Please design the plate to which a robot's grippers are bolted. Datum: the output face of the last reducer; forward is positive, and angles run anticlockwise from 3 o'clock, seen from the front.

Behind it, the reducer's output has a 94 mm pilot with a 1.5 mm O-ring, nine through holes for M8 screws on 72 mm, first at 20°, an 8 mm pin hole at 0° on the same circle, and a 4.5 mm grease passage at radius 21, 80°, which must be drainable from here. In the middle the head of the input gear's screw, 8.5 mm across, spins at motor speed and reaches +1 mm. The reducer's fixed case is 106 mm across from -8 mm and widens to 147 mm at -22 mm. Twelve M5 screws with 8.5 mm heads hold the case, on 135 mm; they go in from the front when the plate is already on.

In front, at +30 mm, grippers bring a 40 mm spigot 6 mm long, six M8 screws on 100 mm at 45° steps, an 8 mm pin at 90° and a 6 mm pin at 270°.

Worst loads are 360 N m about the axis and 612 N m tilting. Coolant mist and grinding dust surround it. Grippers change often. 400 a year.

Threads that are used at every gripper change decide the material: 42CrMo4, turned from both sides, then drilled and reamed. The M8 threads are 14 mm deep.

A 125 mm rim leaves 8.5 mm of metal outside those threads, and the heads of the case screws pass it with 0.8 mm to spare. The recess is 40 mm across and 8 mm deep, so the spigot never bottoms. The unequal pin holes let a gripper fit one way only.

Nine M8 screws come through the reducer into blind threads 17 mm deep, so the front face stays clear. At 360 N m they share 360 / 0.036 = 10 kN, or 1.1 kN each. A pilot bore centres the flange and squeezes the O-ring, and the 8 mm pin only sets the angle. A hollow in the back, 24 mm across and 4 mm deep, stays 3 mm clear of the spinning screw head.

A skirt reaches back to -20 mm round the fixed case, with 2 mm of air all round, and shields the reducer's output gap from dust. The grease passage turns outward through a drilling to a plugged M6 port in the rim.

The model, in build123d:

```python
"""Tool flange."""

import math
from typing import NamedTuple
from build123d import *

WRIST_LENGTH = 190
STOCK = 3
LEAD = 0.8  # lead-in chamfer of seats
RING_LEAD_ANGLE = 30
SLIP = 0.04
FINE_CORD = 1.5
PITCH = {3: 0.5, 4: 0.7, 5: 0.8, 6: 1, 8: 1.25, 10: 1.5, 12: 1.75, 16: 2, 20: 2.5}
TAP_DRILL = {3: 2.5, 4: 3.3, 5: 4.2, 6: 5, 8: 6.8, 10: 8.5, 12: 10.2, 16: 14, 20: 17.5}
PIN_DEPTH = {6: (8, 8), 8: (9, 7), 10: (11, 11), 12: (13, 13)}  # of a diamond pin's shank in its link, and of its head in the carrier: the two floors keep it from walking
DRILL_POINT = 118
SMALL_PLUG_SIZE = 6


def up(z, x=0, y=0):
    return Plane((x, y, z), (1, 0, 0), (0, 0, 1))


def down(z, x=0, y=0):
    return Plane((x, y, z), (1, 0, 0), (0, 0, -1))


def front(x, y=0, z=0):
    return Plane((x, y, z), (0, 1, 0), (1, 0, 0))


def polar(radius, angle, centre=(0, 0)):
    return centre[0] + radius * math.cos(math.radians(angle)), centre[1] + radius * math.sin(math.radians(angle))


def outward(axis, radius, angle, along):
    """A plane that faces away from the x, y or z axis; the angle runs from the first of the two other axes to the second."""
    place, normal = list(polar(radius, angle)), list(polar(1, angle))
    place.insert("xyz".index(axis), along)
    normal.insert("xyz".index(axis), 0)
    return Plane(tuple(place), z_dir=tuple(normal))


def flipped(points):
    """The same places as seen from the other side of their plane."""
    return [(u, -v) for u, v in points]


def circle_of(diameter, count, start=0.0):
    return [polar(diameter / 2, start + 360 * k / count) for k in range(count)]


def outline(*points):
    """A closed sketch through corners (u, v), or (u, v, radius) where they are rounded."""
    area = sum(a[0] * b[1] - b[0] * a[1] for a, b in zip(points, points[1:] + points[:1]))
    with BuildSketch() as sketch:
        Polygon(*[p[:2] for p in points][::1 if area > 0 else -1], align=None)
        for p in points:
            if len(p) > 2:
                fillet(sketch.vertices().sort_by_distance((*p[:2], 0))[0], p[2])
    return sketch.sketch


def turned(plane, profile, mode=Mode.ADD):
    """Revolves a profile of (radius, height) corners, or a sketch, about the plane's normal."""
    sketch = profile if isinstance(profile, Sketch) else outline(*profile)
    revolve(Plane(plane.origin, plane.x_dir, -plane.y_dir).location * sketch, Axis(plane.origin, plane.z_dir), mode=mode)


def lead_length(rise, angle=RING_LEAD_ANGLE):
    return rise / math.tan(math.radians(angle))


class Holes(NamedTuple):
    """A pattern of drilled holes on a plane; tapped to thread_depth, reamed, or counterbored to sink_depth. A drafted face may stand proud of the plane."""
    plane: Plane
    at: list
    d: float
    depth: float
    thread: int = 0
    thread_depth: float = 0
    sink: float = 0
    sink_depth: float = 0
    ream: bool = False
    proud: float = 0

    def places(self, lift=0.0):
        return [self.plane.location * Pos(u, v, lift) for u, v in self.at]

    def cutters(self):
        r = self.d / 2
        if self.thread:
            mouth = [(0, self.proud), (self.thread / 2, self.proud), (self.thread / 2, -self.thread_depth), (r, -self.thread_depth)]
        elif self.sink:
            mouth = [(0, STOCK), (self.sink / 2, STOCK), (self.sink / 2, -self.sink_depth), (r, -self.sink_depth)]
        else:
            mouth = [(0, 0), (r, 0)]
        with BuildPart() as drill:
            turned(Plane.XY, [*mouth, (r, -self.depth), (0, -self.depth - r / math.tan(math.radians(DRILL_POINT / 2)))])
        return [place * drill.part for place in self.places()]

    def threads(self):
        return [{"male": False, "d": self.thread, "pitch": PITCH[self.thread], "from": list(a.position), "to": list(b.position)} for a, b in zip(self.places(), self.places(-self.thread_depth))]


def tapped(plane, at, size, depth):
    return Holes(plane, at, TAP_DRILL[size], depth + math.ceil(2.5 * PITCH[size]), size, depth)


def reamed(plane, at, d, depth):
    return Holes(plane, at, d, depth, ream=True)


def grease_port(plane, size, length):
    """A long drilling whose mouth is tapped for a plug."""
    return Holes(plane, [(0, 0)], TAP_DRILL[size], length, size, size + 4)


def machine(*features):
    add([cutter for feature in features for cutter in feature.cutters()], mode=Mode.SUBTRACT)


class Reducer(NamedTuple):
    """Cycloidal reducer with its own main bearings and output seal. Depths count from the carrier's face, z = 0, toward -z."""
    name: str
    carrier: float
    length: float
    case: float
    case_span: tuple
    flange: float
    flange_span: tuple
    bore: float
    case_screw: int
    case_bolts: list
    output_screw: int
    output_bolts: list
    dowel: int
    dowel_at: tuple
    way_at: tuple
    through_bolts: bool
    cord: float
    grams: tuple

    @property
    def case_sink(self):
        """The flanges have plain through holes; only J1's and J6's, which have the metal for it, hide their screws' heads."""
        return self.case_screw + 1 if self in (J1_REDUCER, J6_REDUCER) else 0

    @property
    def ring_depth(self):
        """Depth of the O-ring on the case: on its rear spigot, or on the front one of J4."""
        end = 0 if self is J4_REDUCER else 1
        return (self.flange_span[end] + self.case_span[end]) / 2

    @property
    def way(self):
        return 4.5 if self.through_bolts else 8

    @property
    def way_angle(self):
        return math.degrees(math.atan2(self.way_at[1], self.way_at[0]))

    @property
    def carrier_ring(self):
        """Cord and depth of the O-ring on the carrier's pilot."""
        return (FINE_CORD, 2.2) if self.through_bolts else (self.cord, 6)


J1_REDUCER = Reducer("hollow cycloidal reducer 200C, 1960 N m, 1:34.86", 260, 125, 290, (25, 121), 347, (25, 106), 82, 12, circle_of(318, 12, 15), 16, circle_of(200, 12, 15), 12, (100, 0), (0, -112), False, 3, (22000, 28000, 2000))
J4_REDUCER = Reducer("hollow-shaft cycloidal reducer size 170, single stage, bore 42, 420 N m, tilting moment 2000 N m, 1:69", 118, 77, 145, (25, 76), 170, (47, 73), 56, 6, circle_of(158, 16, 11.25),
                     8, circle_of(96, 12, 15), 6, (48, 0), (-36, 0), True, 2, (3000, 5200, 800))
J5_REDUCER = Reducer("cycloidal reducer size 140 with keyed input shaft, 245 N m, 1:81", 94, 56, 106, (8, 52), 140, (22, 38), 24, 5, circle_of(127, 12, 15), 8, circle_of(72, 9, 20),
                     8, (36, 0), polar(21, -120), True, 2, (1250, 2400, 150))
J6_REDUCER = J5_REDUCER._replace(name="cycloidal reducer size 147 with input gear, 245 N m, 1:81", flange=147, case_bolts=circle_of(135, 12, 15), way_at=polar(21, 80))
J6_FACE = front(160)


def chamfered(*points):
    """A profile whose corners (radius, height, size) are chamfered."""
    out = []
    for before, p, after in zip(points[-1:] + points[:-1], points, points[1:] + points[:1]):
        out += [tuple(Vector(p[:2]) + (Vector(q[:2]) - Vector(p[:2])).normalized() * p[2])[:2] for q in (before, after)] if len(p) > 2 else [p]
    return out


def make_turned(profile, *holes):
    with BuildPart() as part:
        turned(Plane.XY, profile)
        if holes:
            machine(*holes)
    return part.part


FLANGE_D, FLANGE_PCD, FLANGE_RECESS, FLANGE_TOP, FLANGE_SKIRT = 125, 100, (40, 8), WRIST_LENGTH - J6_FACE.origin.X, -20
FLANGE_OUTSIDE = chamfered((0, FLANGE_SKIRT), (FLANGE_D / 2 - SLIP / 2, FLANGE_SKIRT, 1), (FLANGE_D / 2 - SLIP / 2, FLANGE_TOP, 1.5), (0, FLANGE_TOP))[1:-1]
FLANGE_FRONT = chamfered((FLANGE_D / 2, FLANGE_TOP), (FLANGE_RECESS[0] / 2, FLANGE_TOP, LEAD), (FLANGE_RECESS[0] / 2, FLANGE_TOP - FLANGE_RECESS[1]), (0, FLANGE_TOP - FLANGE_RECESS[1]))[1:]
FLANGE_BACK = [(0, 4), (12, 4), (12, 0), (J6_REDUCER.carrier / 2, 0), (J6_REDUCER.carrier / 2, -6 + lead_length(LEAD)), (J6_REDUCER.carrier / 2 + LEAD, -6), (J6_REDUCER.case / 2 + 2, -6), (J6_REDUCER.case / 2 + 2, FLANGE_SKIRT)]
TOOL_HOLES = tapped(up(FLANGE_TOP), [p for k, p in enumerate(circle_of(FLANGE_PCD, 8, 90)) if k % 4], 8, 14)
TOOL_PINS = [reamed(up(FLANGE_TOP), [polar(FLANGE_PCD / 2, angle)], d, 12) for d, angle in ((8, 90), (6, 270))]  # unequal, so that a tool fits one way only
FLANGE_BOLTS = tapped(down(0), J6_REDUCER.output_bolts, 8, 17)
J6_DOWEL = reamed(down(0), [J6_REDUCER.dowel_at], J6_REDUCER.dowel, PIN_DEPTH[J6_REDUCER.dowel][0])
J6_WAY = Holes(down(0), flipped([J6_REDUCER.way_at]), J6_REDUCER.way, 6)
J6_OUTLET = grease_port(outward("z", FLANGE_D / 2, J6_REDUCER.way_angle, J6_WAY.depth), SMALL_PLUG_SIZE, FLANGE_D / 2 - math.hypot(*J6_REDUCER.way_at) + 1)

result = make_turned(FLANGE_OUTSIDE + FLANGE_FRONT + FLANGE_BACK, TOOL_HOLES, *TOOL_PINS, FLANGE_BOLTS, J6_DOWEL, J6_WAY, J6_OUTLET)
```
